Three pistons stand on one another in an air actuator. This is the second. It adds its lift, passes the load up, and passes air down.

Heights are from its underside when lifted; it sinks 0.35 when the air is off.
- Below: the first piston's rod, 5.94 across with a 2 mm air bore, ends at 0 and pushes up with as much as 345 N.
- Its cylinder: bore 23, floor at −0.7.
- Above: a fixed wall from 3.7 to 5.7 with a 6.0 hole. The third piston rests on this part at 6.4.
- Air at 4.2 to 6.2 bar comes down from the third piston. It must fill the room under this piston and go on to the first. The room above the piston is vented.
- Seals are stock O-rings, 20 x 1.5 in the cylinder and 4.2 x 1 in the wall.
- 3,000 a year.

Piston and rod are one turned piece of aluminium 6061-T6, anodised. The head is 22.88 across and 3.5 thick, which leaves 0.2 under the wall when lifted. The rod is 5.94 and ends at 6.4.

Groove roots of 20.4 and 4.26 squeeze both O-rings by 13%: tight enough to seal, with little drag. The rod's groove stays inside the wall's hole at both ends of the travel.

A 2 mm bore carries the air down. The first piston's rod would shut it off from the room under this piston, so a groove 1.5 wide and 0.8 deep is milled across the underside. It is 11.5 long and reaches well past that rod.

At 6.2 bar this piston adds 387 mm² x 0.62 = 240 N. The rod then carries 585 N on 11 mm² at the groove, or 53 MPa, far below the alloy's yield.

The part in FreeCAD (millimetres):

```python
"""Middle piston, lifted. Here z = 0 is the top face of the valve body below the actuator; the piston's underside is at z = 11.7."""

import FreeCAD as App
import Part
from FreeCAD import Vector

CHAMFER = 0.15
PLAY = 0.06
BORE = 23
BASE_TOP = 9
STAGE = 6.4
WALL_T = 2
PISTON_T = 3.5
PISTON_GAP = 0.7
ROD_D = 6
AIR_D = 2
SLOT_W = 1.5
FEED_L = 10
FEED_DEPTH = 0.8
BASE_FLOOR = BASE_TOP - STAGE + WALL_T
MIDDLE_Z, UPPER_Z = [BASE_FLOOR + PISTON_GAP + i * STAGE for i in (1, 2)]
PISTON_SEAL, ROD_SEAL = (20.4, 1.9), (4.26, 1.3)  # root, width
ROD_SEAL_Z = BASE_TOP + STAGE + 1.2


def turned(points):
    """Revolves a profile of (radius, z) points."""
    outline = [Vector(r, 0, z) for r, z in points]
    section = Part.Face(Part.makePolygon(outline + outline[:1]))
    return section.revolve(Vector(0, 0, 0), Vector(0, 0, 1), 360)


def grooved(d, seal, z, top):
    """A step of diameter d with an O-ring's groove at z."""
    root, width = seal
    r = d / 2
    low, high = z - width / 2, z + width / 2
    return [
        (r, low - CHAMFER),
        (r - CHAMFER, low),
        (root / 2, low),
        (root / 2, high),
        (r - CHAMFER, high),
        (r, high + CHAMFER),
        (r, top - CHAMFER),
        (r - CHAMFER, top),
    ]


def slot(length, width, z, depth):
    """A milled groove along x, down from z, with its end arcs' centres length apart."""
    x, r = length / 2, width / 2
    bottom = z - depth
    a, b = Vector(-x, -r, bottom), Vector(x, -r, bottom)
    c, d = Vector(x, r, bottom), Vector(-x, r, bottom)
    outline = Part.Wire([
        Part.LineSegment(a, b).toShape(),
        Part.Arc(b, Vector(x + r, 0, bottom), c).toShape(),
        Part.LineSegment(c, d).toShape(),
        Part.Arc(d, Vector(-x - r, 0, bottom), a).toShape(),
    ])
    return Part.Face(outline).extrude(Vector(0, 0, depth))


piston_r = BORE / 2 - PLAY
piston_top = MIDDLE_Z + PISTON_T
rod_d = ROD_D - PLAY

body = turned([
    (AIR_D / 2, MIDDLE_Z),
    (piston_r - CHAMFER, MIDDLE_Z),
    (piston_r, MIDDLE_Z + CHAMFER),
    *grooved(2 * piston_r, PISTON_SEAL, MIDDLE_Z + PISTON_T / 2, piston_top),
    (rod_d / 2, piston_top),
    *grooved(rod_d, ROD_SEAL, ROD_SEAL_Z, UPPER_Z),
    (AIR_D / 2, UPPER_Z),
])

# A groove in a piston's underside lets the air out of the hollow rod that it stands on.
feed = slot(FEED_L, SLOT_W, MIDDLE_Z + FEED_DEPTH, FEED_DEPTH)

result = body.cut(feed)
Part.show(result)
```
